Behind a drone's tail turns a two-bladed pusher propeller whose blades fold aft when it lands. The hub joins them to the motor. Take the motor's end face as datum, x aft: an 8 mm shaft stands 24 mm out of it, and a 3 mm drive pin stands 6 mm out, 8 mm from the axis. A nut 24 mm across clamps the hub from behind. The bought blades have roots 8 mm wide for M3 pivot screws, which must lie 24 mm from the axis. Each root's flat front lies 5 mm ahead of its pivot and needs a stop when the blade is spread. A heel on the root, 3.6 mm wide, reaches 7 mm behind the pivot and needs a stop when the blade has folded through 90°. At 7,500 rpm each blade pulls outward with about 1.3 kN, and the peak torque is 2 N·m. Wet grass, 60 a year.

The blades' pull decides this part, so I mill it from 7075-T6 as one bar, 66 × 18 × 12 mm, with a fork at each end.

The slots are 8 mm wide and leave cheeks 5 mm thick. On a 3.1 mm pivot bore, 1.3 kN presses with 1,300 / (2 × 3.1 × 5) = 42 MPa, and the cheeks have 9 mm of metal beyond the pivot's centre. The slots open aft, so the blades can fold that way. They stop 2 mm short of the front face, and with the pivots at x = 7 this floor is just where the spread blades' flat fronts come to rest. The slots' inner ends lie 17 mm from the axis, 7 mm inside the pivots, and there the heels of the folded blades come to rest.

An 8 mm bore centres the hub on the shaft, and a 3.1 mm hole takes the drive pin: 2 N·m at 8 mm is 250 N even if the nut gives no friction. Forks and shaft bore are cut in one set-up, which keeps the blades balanced. The pivots are reamed in a jig.

The model, in FreeCAD:

```python
"""Propeller hub. A yoke with a fork for each folding blade; the forks' floors stop the blades when they are spread."""

import FreeCAD as App
import Part
from FreeCAD import Vector

PORT, STARBOARD = -1, 1
SIDES = (PORT, STARBOARD)
MOTOR_SHAFT = 8
HUB, HUB_PIVOT, HUB_FORK, DRIVE_PIN = (12, 18, 66), (7, 24), 8, 8
X, Y = Vector(1, 0, 0), Vector(0, 1, 0)
ORIGIN = Vector(0, 0, 0)


def rod(start, way, d, length):
    """A cylinder from start along way."""
    return Part.makeCylinder(d / 2, length, start, way)


def slab(width, length, corner, xs, z=0):
    """A rounded rectangle about (y, z) = (0, z), between two x."""
    box = Part.makeBox(xs[1] - xs[0], width, length, Vector(xs[0], -width / 2, z - length / 2))
    return box.makeFillet(corner, [e for e in box.Edges if e.BoundBox.XLength > 1])


thick, width, length = HUB
hub = slab(width, length, 3, (0, thick))
for side in SIDES:
    hub = hub.cut(slab(HUB_FORK, 30, 2.1, (2, thick), side * (HUB_PIVOT[1] + 8)))
    hub = hub.cut(rod(Vector(HUB_PIVOT[0], -width, side * HUB_PIVOT[1]), Y, 3.1, 2 * width))
hub = hub.cut(rod(ORIGIN, X, MOTOR_SHAFT, thick))
hub = hub.cut(rod(Vector(0, 0, DRIVE_PIN), X, 3.1, thick))

result = hub
Part.show(result)
```
